- Fixed horizontal tail of a small drone; it steadies the aircraft in pitch. No moving surfaces. At least 0.065 m² is needed.
- Datum: the centreline and the axis of a cross spar, a square carbon tube 4 x 4 x 400 mm that must lie flush in the tail.
- Below, it rests on a flat mount. At the front of this seat the mount's clamp collar stands 2 mm higher, 11 mm wide at the seat; its rear face is 94 mm ahead of the spar's axis. Two forks on the mount rise 3.5 mm into the tail and hold the spar. Each is 8.4 mm lengthwise by 10 mm across, centred 20 mm either side of the centreline.
- On top stands a fin 4 mm thick. Its two tabs, 30 mm long, are centred 41 mm ahead of and 24 mm behind the spar. From 50 mm behind the spar the fin reaches down past the tail.
- Air load: up to 4.5 N, spread out.
- Light weight counts, as it sits far behind the centre of mass.
- Two a year, outdoors.

A flat plate is enough for a tail that only steadies, so I cut it by laser from 4 mm foam sheet. That thickness makes the spar flush on both faces, and two a year don't justify a mould.

The outline is a swept diamond with rounded corners, 588 mm across the tips and 208 mm long. It gives about 0.073 m².

The mount's collar sets the nose's radius. With 25 mm the nose would reach 94.7 mm ahead of the spar's axis and run 0.7 mm into the collar. So I round it to 45 mm: it reaches 92.9 mm, which leaves a gap of 1.1 mm.

The spar does the bending work. It lies in a slot of 4.2 x 401 mm, which opens into two windows of 8.8 x 10.4 mm for the forks. The fin's tabs get slots of 30.2 x 4.2 mm ahead of and behind the spar, with nearly 7 mm of foam left between the rear one and the spar's slot.

A notch in the rear edge comes forward to about 57 mm behind the spar. A third slot opens into it, so the fin's lower part passes down without a closed hole. Glue holds all joints.

The part in build123d (millimetres):

```python
"""Tailplane. x runs aft, with the spar's axis at x = 906; y = 0 is the centreline and z = 0 the underside."""

import math
from build123d import *

SIDES = (-1, 1)
PLAY = 0.2
TAIL_FORK = (8.4, 10, 3.5)
TAIL_FORK_Y = 20
TAIL_FOAM = 4
TAILPLANE_CORNERS = [(809, 0, 45), (953, 330, 22), (1024, 145, 60), (1005, 62, 30), (962, 0, 6)]  # the right half; the nose's radius keeps it clear of the mount's collar
FIN_LOBE_X = 956
FIN_TABS_X, FIN_TAB = (865, 930), 30
TAIL_SPAR, TAIL_SPAR_X = (400, TAIL_FOAM, 3), 906  # length, side and bore of a square carbon tube, bonded flush in the foam and on the tail mount


def way(flat):
    return (flat[1] - flat[0]).normalized()


def rounded(corners, closed=True):
    """The flats that are left of a polygon when each corner (x, y, radius) is rounded."""
    points, cuts = [Vector(x, y) for x, y, _ in corners], []
    for k, (_, _, radius) in enumerate(corners):
        turn = (points[k] - points[k - 1]).get_angle(points[(k + 1) % len(points)] - points[k])
        cuts.append(radius * math.tan(math.radians(turn) / 2))
    pairs = [(k, (k + 1) % len(points)) for k in range(len(points) - (not closed))]
    return [(points[a] + way((points[a], points[b])) * cuts[a], points[b] - way((points[a], points[b])) * cuts[b]) for a, b in pairs]


def trace(flats, closed=False):
    for flat, following in zip(flats, [*flats[1:], flats[0] if closed else None]):
        Line(*flat)
        if following and (following[0] - flat[1]).length > 0.001:
            TangentArc(flat[1], following[0], tangent=way(flat))


def outline(flats, plane=Plane.XZ, closed=True):
    with BuildSketch(plane) as sketch:
        with BuildLine():
            trace(flats, closed)
            if not closed:
                Line(flats[-1][1], flats[0][0])
        make_face()
    return sketch.sketch


UP = (0, 0, 1)

corners = [*TAILPLANE_CORNERS, *[(x, -y, r) for x, y, r in TAILPLANE_CORNERS[-2:0:-1]]]
with BuildPart() as tailplane:
    extrude(outline(rounded(corners), Plane.XY), amount=TAIL_FOAM, dir=UP)
    with BuildSketch():
        with Locations(*[(x, 0) for x in (*FIN_TABS_X, FIN_LOBE_X + FIN_TAB / 2)]):
            Rectangle(FIN_TAB + PLAY, TAIL_FOAM + PLAY)
        with Locations(*[(TAIL_SPAR_X, side * TAIL_FORK_Y) for side in SIDES]):
            Rectangle(TAIL_FORK[0] + 2 * PLAY, TAIL_FORK[1] + 2 * PLAY)
        with Locations((TAIL_SPAR_X, 0)):
            Rectangle(TAIL_SPAR[1] + PLAY, TAIL_SPAR[0] + 1)
    extrude(amount=TAIL_FOAM, mode=Mode.SUBTRACT)

result = tailplane.part
```
